- Connects the earthed end of a transformer's 7200 V winding to a terminal insert. Current: 500 VA/7200 V = 0.07 A.
- All of it lies in one plane. Datum: the mounting face (z = 0) and the middle of the core (y = 0), in mm.
- Start: the winding's end face, y = −35, z = 148, leaving parallel to the mounting face.
- Finish: on top of a brass insert, 20 in diameter, whose axis is at z = 85 and which spans y = −136 to −106. Its outer 21 mm are threaded.
- In between stands the steel core: top at z = 126, end at y = −92, the corner between them rounded to 36 radius.
- Epoxy is poured round the lead. The casting's surface has an inner corner at y = −102, z = 125; keep 5 of cover there.
- The lead must keep its shape in the pour without support.
- 200 a year.

Stiffness, not current, sizes this lead. At 0.07 A a hair of copper would do, but it would sag onto the core as the resin flows in. Copper wire of 2.5 mm keeps its bends and solders readily to both the winding and the brass insert.

It leaves the winding level, 21 mm above the core, and runs out to y = −72. From there it slants down between two obstacles: the core's rounded corner, which it clears by 13 mm, and the inner corner of the casting, where nearly 6 mm of resin cover it. A square path, out and then down, would come out through the casting's surface.

The last few millimetres stand upright on the insert at y = −113. That is 23 mm from the insert's face, behind the full thread. Both bends lie in one plane and have a 5 mm radius, twice the wire's diameter, so a simple bending jig makes them.

CAD program (CadQuery, mm):

```python
"""Return lead."""

import math
import cadquery as cq

VT_COIL_Z = 110
VT_LOW_Z = 85
VT_LEAD_D = 2.5
INSERT_D = 20
RETURN_LEAD = [(0, -35, VT_COIL_Z + 38), (0, -72, VT_COIL_Z + 38), (0, -113, VT_LOW_Z + 17), (0, -113, VT_LOW_Z + INSERT_D / 2)]


def make_return_lead():
    """From the primary's innermost layer, over the core, to the middle insert."""
    start, upper, lower, end = [(y, z) for _, y, z in RETURN_LEAD]
    radius = 2 * VT_LEAD_D
    slope = math.atan2(upper[1] - lower[1], upper[0] - lower[0])
    dy, dz = math.cos(slope), math.sin(slope)
    # distance from each corner to the ends of its bend
    t1 = radius * math.tan(slope / 2)
    t2 = radius * math.tan((math.pi / 2 - slope) / 2)
    path = (
        cq.Workplane("YZ")
        .moveTo(*start)
        .lineTo(upper[0] + t1, upper[1])
        .tangentArcPoint((upper[0] - t1 * dy, upper[1] - t1 * dz), relative=False)
        .lineTo(lower[0] + t2 * dy, lower[1] + t2 * dz)
        .tangentArcPoint((lower[0], lower[1] - t2), relative=False)
        .lineTo(*end)
        .wire()
    )
    return cq.Workplane("XZ", origin=RETURN_LEAD[0]).circle(VT_LEAD_D / 2).sweep(path)


result = make_return_lead()
```
